A 5.5 mm square chip gives off up to 0.9 W and has to pass it to a metal land above, in a module whose case may reach 70 °C. Chip and land are parallel and 1.2 mm apart after assembly, with stacked tolerances of board, solder and casting in between; a second chip sits 6.25 mm away, centre to centre, with a piece of its own. The solder joints must not be loaded hard. That makes 200,000 pieces a year.

Tolerances rule out a hard metal block, so a soft, ceramic-filled silicone pad bridges the gap. At 1.5 mm thick it is squeezed by 20% to 1.2 mm, which keeps contact if the gap varies and loads the solder only lightly.

It is cut 5.0 mm square. Squeezing spreads it to about √(25 x 1.5 / 1.2) = 5.6 mm, so it covers the chip and stays clear of the pad beside it.

With a filler of 3 W/m K, which I assume for now, the resistance over 25 mm² is 0.0012 / (3 x 0.000025) = 16 K/W, or about 14 K at 0.9 W. Pads are die-cut from gap-filler sheet, and corners of 0.5 mm radius help the die cut and strip cleanly. Their own tack holds them to the land.

The model, in CadQuery:

```python
"""Chip thermal pad."""

import cadquery as cq

CHIP_PAD = (5.0, 5.0)
CHIP_PAD_T = 1.5
PAD_CORNER = 0.5

result = (
    cq.Workplane("XY")
    .rect(*CHIP_PAD)
    .extrude(CHIP_PAD_T)
    .edges("|Z")
    .fillet(PAD_CORNER)
)
```
